The inboard half of a 60 mm mecanum wheel takes the drive and closes the wheel. Datum: the wheel's middle plane, z toward the gearbox.
- Drive: a coupling with a hexagon 7 mm across flats and 5.2 mm long; its shoulder bears at z = 13.2. Torque 0.078 N m, reversing, no play. A 2.5 mm screw runs through the axle.
- Outboard half: meets this one at z = 0 with five hollow pilots on radius 12.4 mm, 4 mm long, 4.6 mm thick, one of them 5.4 mm. Tapping screws 2.2 x 9.5 mm go into them from this side.
- Nine rollers on fixed steel pins of 2 x 30 mm, centred on radius 24 mm at z = 0, 45° to the axle, right-hand wind. Rollers are 12 mm thick, 25.8 mm long over their collars. This half holds the pins' inner ends.
- The mould opens straight, and nothing is drilled later. 6,000 a year.

The drive enters through a round boss, 10.8 mm across, that rises from the floor to z = 13.2. Its hexagonal socket is 5.5 mm deep, so the coupling bears on the boss and not on the socket's floor. The socket is 0.02 mm tight, a light push fit without play. About 1.4 mm of ABS remains outside the corners.

The screw heads sit in wells at z = 6. That leaves 1.8 mm of plastic between head and pilot socket, and 7.5 mm of each 9.5 mm screw, point included, to bite in the other half. One socket is wider, for the thick pilot.

The pins lie in blind pockets that open toward z = 0, so the injection mould needs no side cores and the half closes straight over them. Nine teeth carry the pockets and reach to about radius 29 mm, just inside the tread. Behind the floor, five 1.2 mm ribs tie the screw bosses to the centre post.

The part in CadQuery (millimetres):

```python
"""Inner hub RH."""

import cadquery as cq
from math import cos, exp, hypot, radians, sin, sqrt, tan

DRAFT, LEAD_IN = 0.6, 0.3
PLAY = 0.2
PIN_SEAT = 0.1
HEX_GRIP = 0.02
WHEEL_R = 30
ROLLERS, ROLLER_ANGLE, ROLLER_PITCH_R, ROLLER_L = 9, 45, 24, 25
COLLAR_L = 0.4
PIN_D, ROLLER_PIN_L, PIN_CHAMFER, ROLLER_GAP = 2, 30, 0.2, 0.6
FUNNEL_LAND = 0.5
FUNNEL_SLOPE = 6
TOOTH_FACE = ROLLER_L / 2 + COLLAR_L + 0.15
HUB_FACE, HUB_RIM, HUB_BACK, RING_R, DRUM_R, HUB_DRAFT = 15, 9.8, 5.6, 14.5, 17, 1
RECESS_R, RECESS_MOUTH_R, LIP_R, LIP_DROP, LIP_SLOPE = 15.8, 16.1, 1.3, 0.4, 12
TOOTH_ROWS = [(8, 24, 3.2, 3, 0), (13, 24.8, 2.8, 3, 0), (18, 28.4, 2.2, 2.6, 0.2), (23, 29, 2.4, 3.2, 0.7),
              (28, 28.4, 2.5, 3.6, 0.9), (33, 26.9, 2.7, 3.2, 0.7), (38, 25.3, 3, 3, 0.1), (43, 24.5, 3.2, 3, 0)]
SWELL_R, SWELL_W = 24.6, 2.6
GROOVE_R, GROOVE_W, GROOVE_TOP = 20.2, 5, 12.9  # it cores out the roots of the teeth from behind
INNER_FLOOR = 8.5
HUB_WALL = 1.6
HUB_FILLET = 0.9
HUB_SCREWS, HUB_SCREW_R, HUB_SCREW, HUB_BOSS_D, HUB_PILOT = 5, 12.4, (2.2, 9.5), 7.2, (4.6, 4)
KEY_PILOT_D, KEY_BOSS_D = 5.4, 7.8  # one pilot is thicker, so the halves close in one position only
HUB_SEAT_Z, HUB_WELL_D, HUB_RIB = 6, 4.6, 1.2
HEX_FLATS, HEX_DEPTH, HEX_BOSS_D, HEX_BOSS_Z = 7, 5.5, 10.8, 13.2
AXLE_CLEAR = 2.8


def cored(diameter, narrow, wide):
    """A moulded hole on the z axis: that diameter at height narrow, and opening with the draft toward height wide."""
    depth = abs(wide - narrow)
    return cq.Solid.makeCone(diameter / 2, diameter / 2 + depth * tan(radians(DRAFT)), depth,
                             cq.Vector(0, 0, narrow), cq.Vector(0, 0, wide - narrow))


def lead_in(diameter, z, inward):
    """The chamfer at the mouth of a bore on the z axis."""
    return cq.Solid.makeCone(diameter / 2 + LEAD_IN, diameter / 2 - LEAD_IN, 2 * LEAD_IN,
                             cq.Vector(0, 0, z), cq.Vector(0, 0, inward))


def roller_radius(along):
    """The barrel that gives the wheel a round outline."""
    lean = sin(radians(ROLLER_ANGLE))
    reach = hypot(ROLLER_PITCH_R, along * lean)
    return (WHEEL_R - reach) / sqrt(1 - (along * lean ** 2 / reach) ** 2)


def roller_plane(along):
    """The plane across the axis of the roller on +x, that far along it."""
    lean, rise = sin(radians(ROLLER_ANGLE)), cos(radians(ROLLER_ANGLE))
    return cq.Plane(origin=(ROLLER_PITCH_R, along * lean, along * rise), xDir=(1, 0, 0), normal=(0, lean, rise))


def ring_point(row, sweep):
    """A point of the ring's section at one of TOOTH_ROWS; sweep runs from 90 degrees on the face over 0 on the rim to -90 on the back."""
    angle, rim, face, back, swell = row
    full, height = (face, HUB_FACE - HUB_RIM) if sweep > 0 else (back, HUB_RIM - HUB_BACK)
    out, up = cos(radians(sweep)), sin(radians(sweep))
    reach = (abs(out) ** full + abs(up) ** full) ** (-1 / full)
    radius = RING_R + (rim - RING_R) * reach * out
    rise = swell * max(up, 0) * exp(-((radius - SWELL_R) / SWELL_W) ** 2)
    return cq.Vector(radius * cos(radians(angle)), radius * sin(radians(angle)), HUB_RIM + height * reach * up + rise)


def toothed_ring():
    """The crowned ring of a right-hand hub half, which runs out into nine flat saw teeth."""
    rows = [(k * 360 / ROLLERS + angle, *sizes) for k in range(ROLLERS) for angle, *sizes in TOOTH_ROWS]
    turns = [row[0] for row in rows] + [rows[0][0] + 360]
    loops = [cq.Edge.makeSpline([ring_point(row, sweep) for row in rows], periodic=True, parameters=turns)
             for sweep in range(90, -91, -10)]
    return cq.Solid.makeLoft([cq.Wire.assembleEdges([loop]) for loop in loops])


def trough_section(along, radius, slope=DRAFT, land=0):
    """A half circle round the roller's axis, open toward the other hub half; past a straight land its sides lean out by slope."""
    depth = ROLLER_L / 3
    side = [(radius, 0), *([(radius + land * tan(radians(DRAFT)), land)] if land else []),
            (radius + (depth - land) * tan(radians(slope)), depth)]
    return (
        cq.Workplane(roller_plane(along))
        .polyline(side + [(-x, y) for x, y in side[::-1]])
        .threePointArc((0, -radius), (radius, 0))
        .close()
    )


def roller_room():
    """Room for one half of a roller. Its end is the steep flank of a tooth, and its side the long flank of the one before."""
    sections = [trough_section(along, roller_radius(along) + ROLLER_GAP).val() for along in (1, TOOTH_FACE / 2, TOOTH_FACE)]
    return cq.Workplane(obj=cq.Solid.makeLoft(sections))


def pin_pocket():
    """The blind seat of a pin's end, behind the roller's end face. It opens along the axle, so the half leaves a straight mould
    and closes straight over the pins; each pin is then shut in between the seats and end walls of its two pockets"""
    slant, end = radians(ROLLER_ANGLE), ROLLER_PIN_L / 2
    wall = (end - PIN_CHAMFER) * sin(slant) + PIN_D / 2 * cos(slant) + PIN_SEAT / 2
    level = (end - PIN_CHAMFER) * cos(slant) - PIN_D / 2 * sin(slant) - FUNNEL_LAND
    beyond = (
        cq.Workplane("YZ")
        .polyline([(wall + level * tan(radians(FUNNEL_SLOPE)), 0), (WHEEL_R, 0), (WHEEL_R, HUB_FACE),
                   (wall - (HUB_FACE - level) * tan(radians(DRAFT)), HUB_FACE), (wall + 0.01, level)])
        .close()
        .extrude(WHEEL_R)
    )
    return (
        trough_section(TOOTH_FACE - 1, (PIN_D + PIN_SEAT) / 2, FUNNEL_SLOPE, FUNNEL_LAND)
        .extrude(end + PIN_SEAT - TOOTH_FACE + 1)
        .cut(beyond)
    )


def groove():
    """The outside of the drum, running on into the groove behind the teeth."""
    inside, outside, spring = GROOVE_R - GROOVE_W / 2, GROOVE_R + GROOVE_W / 2, GROOVE_TOP - GROOVE_W / 2
    return (
        cq.Workplane("XZ")
        .moveTo(inside, spring)
        .threePointArc((GROOVE_R, GROOVE_TOP), (outside, spring))
        .lineTo(outside + spring * tan(radians(HUB_DRAFT)), 0)
        .lineTo(DRUM_R, 0)
        .close()
        .revolve(360, (0, 0, 0), (0, 1, 0))
    )


def recess(floor):
    """The recess, whose rounded lip runs out into the face on a shallow slope."""
    mouth, run = HUB_FACE - LIP_DROP, 2 * LIP_DROP / tan(radians(LIP_SLOPE))
    outline = (
        cq.Sketch()
        .polygon([(0, floor), (RECESS_R, floor), (RECESS_MOUTH_R, mouth), (RECESS_MOUTH_R + run, HUB_FACE + LIP_DROP),
                  (0, HUB_FACE + LIP_DROP), (0, floor)])
        .reset()
        .vertices(cq.selectors.NearestToPointSelector((RECESS_MOUTH_R, mouth, 0)))
        .fillet(LIP_R)
        .reset()
        .vertices(cq.selectors.NearestToPointSelector((RECESS_R, floor, 0)))
        .fillet(HUB_FILLET)
        .reset()
    )
    return cq.Workplane("XZ").placeSketch(outline).revolve(360, (0, 0, 0), (0, 1, 0))


def hub_hollows(floor):
    """What lies under the floor, between the drum, five screw bosses, five ribs and the centre post."""
    hollows = (
        cq.Sketch()
        .circle(DRUM_R - HUB_WALL)
        .reset()
        .parray(HUB_SCREW_R, 0, 360, HUB_SCREWS)
        .circle(HUB_BOSS_D / 2, mode="s")
        .reset()
        .push([(HUB_SCREW_R, 0)])
        .circle(KEY_BOSS_D / 2, mode="s")
        .reset()
        .parray(HUB_SCREW_R / 2, 0, 360, HUB_SCREWS)
        .rect(HUB_SCREW_R, HUB_RIB, mode="s")
        .reset()
        .circle(HUB_BOSS_D / 2, mode="s")
        .reset()
        .vertices()
        .fillet(HUB_FILLET + 0.3)
        .reset()
    )
    return (
        cq.Workplane("XY")
        .placeSketch(hollows)
        .extrude(floor - HUB_WALL, taper=HUB_DRAFT)
        .faces(">Z")
        .edges()
        .fillet(HUB_FILLET)
    )


def hub_blank(floor):
    """Ring, drum and floor of a hub half; drum, bosses, ribs and post meet the other half at z = 0."""
    return (
        cq.Workplane("XY")
        .circle(GROOVE_R)
        .extrude(HUB_RIM)
        .union(toothed_ring())
        .cut(groove())
        .cut(recess(floor))
        .cut(hub_hollows(floor))
    )


def pilots():
    """Place and diameter of each pilot; the first is the key."""
    turns = [radians(k * 360 / HUB_SCREWS) for k in range(HUB_SCREWS)]
    return [(cq.Location(cq.Vector(HUB_SCREW_R * cos(turn), HUB_SCREW_R * sin(turn), 0)), HUB_PILOT[0] if turn else KEY_PILOT_D)
            for turn in turns]


def hexagon(flats):
    """A hexagon of that width over flats, on top of the hex boss."""
    return cq.Workplane("XY", origin=(0, 0, HEX_BOSS_Z)).polygon(6, flats / cos(radians(30)))


def inner_hub_blank():
    boss_r = HEX_BOSS_D / 2 + 0.15
    boss = cq.Solid.makeCone(boss_r, HEX_BOSS_D / 2, HEX_BOSS_Z - INNER_FLOOR, cq.Vector(0, 0, INNER_FLOOR), cq.Vector(0, 0, 1))
    hub = (
        hub_blank(INNER_FLOOR)
        .union(boss)
        .edges("%CIRCLE")
        .filter(lambda e: abs(e.radius() - boss_r) < 1e-4 and abs(e.Center().z - INNER_FLOOR) < 1e-4)
        .fillet(HUB_FILLET)
        .cut(hexagon(HEX_FLATS - HEX_GRIP).extrude(-HEX_DEPTH, taper=DRAFT))
        .cut(hexagon(HEX_FLATS + 2 * LEAD_IN).extrude(-2 * LEAD_IN, taper=45))
    )
    for place, diameter in pilots():
        hub = (
            hub.cut(cored(diameter + PLAY - 0.1, HUB_PILOT[1] + PLAY, 0).moved(place))
            .cut(lead_in(diameter + PLAY, 0, 1).moved(place))
            .cut(cored(HUB_WELL_D, HUB_SEAT_Z, INNER_FLOOR).moved(place))
        )
    screw_holes = (
        cq.Workplane("XY")
        .polarArray(HUB_SCREW_R, 0, 360, HUB_SCREWS)
        .circle((HUB_SCREW[0] + PLAY) / 2)
        .extrude(INNER_FLOOR)
    )
    return hub.cut(screw_holes).cut(cored(AXLE_CLEAR, INNER_FLOOR, 0))


def hub_half(blank):
    hub = blank
    for room in (roller_room(), pin_pocket()):
        for k in range(ROLLERS):
            hub = hub.cut(room.rotate((0, 0, 0), (0, 0, 1), k * 360 / ROLLERS))
    return hub


def make_inner_hub_rh():
    return hub_half(inner_hub_blank())


result = make_inner_hub_rh()
```
